- Holds a frameless motor's stator and the rotor's rear bearing inside a robot joint; its rear carries brake, encoder heads and circuit board.
- Datum: the front face, square to the axis. Distances run rearward; angles run from the joint's side port, anticlockwise as seen from the rear.
- A flange with a pilot 85.04 across and 2.5 long enters from the front. Twelve M4 screws, evenly spaced on a 102 circle with the first at 15°, clamp both against a ledge at 3 mm, bore 94, at the bottom of a 110 mm seat.
- Stator: 85 × 13, rear face at 29.5. Its winding, 80.6 across, reaches 5.5 farther.
- Bearing: 37 outside, 7 wide, front face at 37. It must slide; a wave spring (36.6/31, 0.85 high, 150 N) pushes it forward.
- Rear mounting face at 47: three M3 pillars on an 80 circle at 38°, 180° and 322°; two units at 90° and 256°, each with two M2.5 screws 28.5 out and 8.25 to either side.
- Motor wires with plugs pass 36 out at 118°, and need 10 mm.
- Peak motor torque 3.9 N m. 36 a year.

Rotor and stator must run true to each other, so pilot bore, stator seat and bearing seat should come from one set-up. That makes it a turned piece, in 6061, which also carries the motor's heat away.

The front bore is 85.06: a close fit on the pilot, and room for adhesive round the stator. Peak torque is only 92 N at this radius, so a bond is enough. At 29.5 the bore steps down to 82.8. The step stops the stator, and the winding still has 1.1 mm all round.

The end wall is 10 mm thick. It holds the bearing in a 37.01 seat, free to slide, and a lip with a 31 mm hole backs the spring. The same thickness gives the M3 and M2.5 threads their length. A 10.5 mm hole passes the wires.

Outside, the body is 91 across and clears the ledge by 1.5 mm. A 3 mm flange, 109.6 across, takes the twelve screws and lies free in the seat, because the pilot does the centring.

The part in build123d (millimetres):

```python
"""Large motor housing. It turns about z, and +z is rearward; the front face, datum of the brief, lies at z = -29."""

import math
from dataclasses import dataclass
from build123d import *

X = Vector(1, 0, 0)
Z = Vector(0, 0, 1)
PITCH = {2.5: 0.45, 3: 0.5, 4: 0.7, 5: 0.8, 6: 1, 8: 1.25, 16: 2, 20: 1.5}  # metric threads
CLEAR = {2.5: 2.9, 3: 3.4, 4: 4.5, 5: 5.5, 6: 6.6, 8: 8.5}  # clearance holes
TAP_DRILL = {2.5: 2.05, 3: 2.5, 4: 3.3, 5: 4.2, 6: 5, 8: 6.8, 16: 14, 20: 18.5}
CSK_HEAD, CSK_SUNK = 2.24, 0.2  # ISO 10642: head over thread diameter, and how far the head lies under the face
LEAD_IN = 0.4  # chamfer on turned edges
PLAY = 0.04  # comes off a spigot
BOND = 0.06  # room for adhesive, on the diameter
PRESS = 0.02  # interference of a press fit


def frame(origin, z=Z, x=None):
    return Location(Plane(origin, x_dir=x, z_dir=z))


def circle_of(diameter, angles, z=0, way=Z):
    """Places on a bolt circle, each looking along way. angles: a list, or a count to space evenly."""
    angles = [360 * (k + 0.5) / angles for k in range(angles)] if isinstance(angles, int) else angles
    return [Rot(0, 0, a) * frame((diameter / 2, 0, z), way) for a in angles]


@dataclass
class Holes:
    """Like holes. Each place lies at a mouth and looks out of the material."""
    places: list
    d: float
    depth: float
    tapped: bool = False
    reamed: bool = False
    blind: bool = False  # a blind hole is drilled deeper than its thread, and ends in the drill's point
    flat: bool = False  # a counterbore
    countersink: float = 0
    fine: float = 0  # the pitch of a fine thread

    @property
    def pitch(self):
        return self.fine or PITCH[self.d]

    @property
    def drill(self):
        return round(self.d - self.fine, 1) if self.fine else TAP_DRILL[self.d] if self.tapped else self.d

    @property
    def drilled_depth(self):
        return self.depth + (2.5 * self.pitch if self.tapped and self.blind else 0)


def drill(*groups):
    """Cuts the holes out of the part that is being built."""
    for holes in groups:
        r, core, sink = holes.d / 2, holes.drill / 2, holes.countersink / 2
        points = [(0, 0.3), (sink + 0.3, 0.3), (r, r - sink)] if sink else [(0, 0.3), (r, 0.3)]
        points += [(r, -holes.depth)]
        if holes.blind and holes.tapped:
            points += [(core, -holes.depth), (core, -holes.drilled_depth)]
        points += [(0, -holes.drilled_depth - (0.6 * core if holes.blind else 0))]
        tool = Solid.revolve(Face(Wire.make_polygon([(u, 0, v) for u, v in points])), 360, Axis.Z)
        with Locations(*holes.places):
            add(tool, mode=Mode.SUBTRACT)


def broken(points, size=LEAD_IN):
    """A half section of (diameter, z) points as (radius, z), with every square outer corner chamfered."""
    ring = [Vector(d / 2, z) for d, z in points]
    turn = math.copysign(1, sum(a.cross(b).Z for a, b in zip(ring, ring[1:] + ring[:1])))
    section = []
    for before, corner, after in zip(ring[-1:] + ring, ring, ring[1:] + ring[:1]):
        back, on = before - corner, after - corner
        shorter = min(back.length, on.length)
        outer = size and corner.X > 0 and abs(back.dot(on)) < 1e-6 and turn * on.cross(back).Z > 0 and shorter > 1.5 * size
        leg = size if shorter > 1.8 * size else shorter  # a low step is all chamfer
        section += [corner + back.normalized() * leg, corner + on.normalized() * leg] if outer else [corner]
    return [(p.X, p.Y) for p, following in zip(section, section[1:] + section[:1]) if (p - following).length > 1e-6]


def turned(points, *groups, lead_in=LEAD_IN):
    """A round piece from its half section of (diameter, z) points, and its holes."""
    with BuildPart() as piece:
        with BuildSketch(Plane.XZ):
            Polygon(*broken(points, lead_in), align=None)
        revolve(axis=Axis.Z)
        drill(*groups)
    return piece.part


CAST_STOCK = 1.5
LID_RECESS = 8
STANDOFF = 20
BOARD_T = 2.4
STANDOFF_ANGLES, BRAKE_ANGLE, READER_ANGLE = (38, 180, 322), 90, 256  # round the axis, from the side port
EAR_X, EAR_Y = 5, 8.25  # the two M2.5 screws of a solenoid or a read head
PIN_D = 3
PIN_HEIGHT = 3.5
PIN_STROKE = 3
STAR_T = 2
CODE_RING_T = 4
CLUTCH_SHIM = 0.5  # DIN 988, picked in steps of 0.1 to take up the stack's tolerance, and proved by the torque at which the star slips
END_FLOAT = 0.25  # the wave spring behind the rear bearing lies flat after this, and stops the rotor


class Module:
    """Sizes of a joint module, large and small. It turns about z; the output looks down, the lid up, the side port along +x."""

    def __init__(self, name):
        size = lambda large, small: large if name == "Large" else small
        self.name = name
        # housing and lid
        self.barrel, self.port_d, self.blend = size(118, 76), size(114, 73), size(4, 3)
        self.out, self.port, self.top = size(65, 47), size(71, 47.65), size(72, 56)  # coupling plane, port face, crown of the lid
        self.gap = size(2.5, 2)
        self.slant, self.slant_z = size(12, 20), size(49.5, 26.5)
        self.lid_edge, self.crown = size(8, 7), size(2, 2.5)
        self.lid_circle = size(103, 64)
        self.lid_screws = size({45: 16, 135: 30, 225: 30, 315: 16}, {60: 25, 180: 40, 300: 25})  # angle: length
        # coupling: a spigot in a socket, with countersunk radial screws under a band
        self.socket, self.spigot_bore, self.spigot = size(103, 63), size(87, 51), size(11, 8)
        self.play = size(2, 1) * PLAY  # in a milled bore
        self.neck, self.neck_length = self.port_d - 2 * CAST_STOCK, self.spigot + size(0.3, 0.9)
        self.m, self.radial_count, self.radial_length, self.radial_z = size(4, 3), size(10, 8), size(12, 8), size(5.5, 4.2)
        # strain wave gear, catalogue sizes 25 and 14
        self.gear_size, self.gear_d, self.spline_d, self.tooth_d = size(25, 14), size(110, 70), size(85, 50), size(63.5, 35.5)
        self.gear_circle, self.spline_circle, self.gear_count, self.spline_count = size(102, 64), size(77, 44), size(12, 8), size(16, 8)
        self.recess = self.gear_circle - 2 * self.m - 1  # in the gear's back: it centres the front flange, and that the motor housing
        self.flange_d = self.gear_d - 0.4  # both lie free in the gear seat
        self.gear_screw, self.spline_screw, self.plate_t = size(35, 25), size(16, 10), size(8, 5)
        self.spline_z, self.ring_z0, self.ring_z1 = size(-59, -44), size(-52, -39), size(-32, -26)
        self.wave_z0, self.wave_z1 = size(-50, -38), size(-35, -28)
        self.front_t, self.flange_t, self.ledge_t, self.ledge_bore = size(3, 2), size(3, 2.5), size(10, 8.5), size(94, 58)
        self.seat_z = self.ring_z1 + self.front_t + self.flange_t
        # rotor shaft, its bearings (6805, 6803) and its outer seal
        self.bearing, self.bearing_size = size(6805, 6803), size((25, 37, 7), (17, 26, 5))
        self.bearing_bore, self.bearing_d, self.bearing_w = self.bearing_size
        self.bearing_seat, self.floating_seat, self.journal = self.bearing_d - PRESS / 2, self.bearing_d + PRESS / 2, self.bearing_bore + PRESS / 2  # K7, H7 and k5
        self.seal_bore, self.seal_d, self.seal_w = size(24, 16), size(32, 24), size(4, 3)
        self.shaft_bore, self.wave_bore = size(18, 11.5), size(22, 15)
        self.wave_seat = self.wave_bore + size(0.035, 0.025)  # pressed into the wave generator
        self.front_z, self.rear_z, self.deck_z = size(-27, -22), size(8, 2), size(18, 10)  # under each bearing; rear face of the motor housing
        # cable tube: pressed into the output flange, sealed in the wave generator, and carried in the rotor shaft's end
        self.tube_d, self.tube_bore, self.tube_seat = size(16, 10), size(13, 7), size(16.5, 10.5)
        self.tube_bearing, self.tube_bearing_size = size(6702, 679), size((15, 21, 4), (9, 14, 4.5))
        self.tube_journal, self.tube_bearing_seat = self.tube_bearing_size[0] + size(PRESS / 2, PRESS / 4), self.tube_bearing_size[1] + PRESS / 2
        # frameless motor
        self.stator_d, self.stator_bore, self.stack, self.winding, self.rim = size(85, 50), size(63, 35), size(13, 8), size(5.5, 4), size(2.2, 1.6)
        self.rotor_bore, self.stack_z, self.motor_d = size(51, 26), size(-12.5, -11), size(91, 55)
        # brake, encoders and board
        self.gauge = size(23.5, 15)  # solenoid and read heads stand this far from the axis
        self.star_z = self.deck_z + PIN_HEIGHT + PIN_D / 2 - STAR_T
        self.star_tip, self.star_hub, self.spoke = self.gauge - 1, self.gauge - PIN_STROKE - 0.6, size(5, 4)  # two radii, and the width of a spoke's tip
        self.clutch, self.clutch_h, self.clutch_free = size((34, 25.4, 0.8), (22.5, 17.3, 0.4)), size(1.2, 0.6), size(1.6, 0.85)  # a disc spring on each face of the star: outside, inside, thickness; heights
        self.clutch_force = size(520, 105)  # the star slips at 2 and 0.3 N m
        self.shim_d, self.shim_z = size(35, 24), self.star_z + STAR_T + self.clutch_h
        self.clip_t, self.groove_d, self.groove_w = size((1.2, 23.9, 1.3), (1, 16.2, 1.1))  # DIN 471: it backs the shim
        self.code_z = self.shim_z + CLUTCH_SHIM + self.clip_t
        self.shaft_top = self.code_z + CODE_RING_T + 0.5
        self.preload, self.preload_force = size((36.6, 31, 0.6, 4), (25.6, 21.4, 0.35, 4)), size(150, 55)  # the gear's thrust at peak torque is 120 and 40 N
        self.preload_h = self.preload[2] + END_FLOAT
        self.standoff_circle, self.board_d, self.board_z = size(80, 46), size(92, 56), self.deck_z + STANDOFF
        self.lead_angle, self.lead_r, self.lead_hole, self.riser_r = size(118, 136), size(36, 20), size(10.5, 7), size(50, 31)
        self.wire, self.phase_wire, self.signal_wire = size(3, 1.8), size(2, 1.4), 1.4
        self.power_pitch, self.power_plug, self.power_amps = size(5.08, 3), size((7, 15), (5.6, 10)), size(30, 13)  # depth and mated height
        self.plugs = {  # radius, angle, poles
            "inner": (size(22, 12), 180, 4), "outer": (size(28, 18), 0, 4), "motor": (size(35, 21), self.lead_angle, 3),
            "brake": (size(38, 21), BRAKE_ANGLE, 2), "motor encoder": (size(38, 21), READER_ANGLE - size(11, 17), 4), "output encoder": (size(38, 21), READER_ANGLE + size(11, 17), 4)}
        self.rated, self.peak = size(67, 7.8), size(150, 28)

    @property
    def port_face(self):
        return frame((self.port, 0, 0), X, Z)

    @property
    def slant_plane(self):
        return Plane(Pos(0, 0, self.slant_z) * Rot(0, -self.slant, 0))

    def boss_z(self, angle):
        return self.top - LID_RECESS - self.lid_screws[angle] + 6

    def radial(self, diameter, face=Location()):
        return [face * p for p in circle_of(diameter, self.radial_count, -self.radial_z, X)]

    def socket_holes(self, face=Location()):
        return Holes(self.radial(self.neck, face), CLEAR[self.m], (self.neck - self.socket) / 2 + 1, countersink=CSK_HEAD * self.m + 2 * CSK_SUNK)

    def spigot_holes(self, face=Location()):
        return Holes(self.radial(self.socket, face), self.m, (self.socket - self.spigot_bore) / 2 + 0.5, tapped=True)

    def gear_holes(self, z, depth):
        return Holes(circle_of(self.gear_circle, self.gear_count, z, -Z), CLEAR[self.m], depth)

    def station(self, angle):
        return Rot(0, 0, angle) * Pos(self.gauge, 0, self.deck_z)

    def pitch(self, plug):
        return self.power_pitch if plug in ("inner", "outer", "motor") else SIGNAL_PITCH

    def plug_place(self, plug):
        radius, angle, _ = self.plugs[plug]
        return Rot(0, 0, angle) * Pos(radius, 0, BOARD_T)


LARGE = Module("Large")
SIGNAL_PITCH = 2


def motor_housing(j):
    mouth, shoulder, wall = j.ring_z1 + j.front_t, j.stack_z + j.stack, j.deck_z - j.rear_z
    seat, room, lip = j.stator_d + BOND, j.stator_d - j.rim, j.rear_z + j.bearing_w + j.preload_h
    section = [(seat, mouth), (j.flange_d, mouth), (j.flange_d, j.seat_z), (j.motor_d, j.seat_z), (j.motor_d, j.deck_z), (j.preload[1], j.deck_z),
               (j.preload[1], lip), (j.floating_seat, lip), (j.floating_seat, j.rear_z), (room, j.rear_z), (room, shoulder), (seat, shoulder)]
    ears = [j.station(a) * Pos(EAR_X, side * EAR_Y) for a in (BRAKE_ANGLE, READER_ANGLE) for side in (-1, 1)]
    return (section, j.gear_holes(mouth, j.flange_t), Holes(circle_of(j.standoff_circle, STANDOFF_ANGLES, j.deck_z), 3, wall, tapped=True),
            Holes(ears, 2.5, wall, tapped=True), Holes(circle_of(2 * j.lead_r, [j.lead_angle], j.deck_z), j.lead_hole, wall))


j = LARGE

result = turned(*motor_housing(j))
```
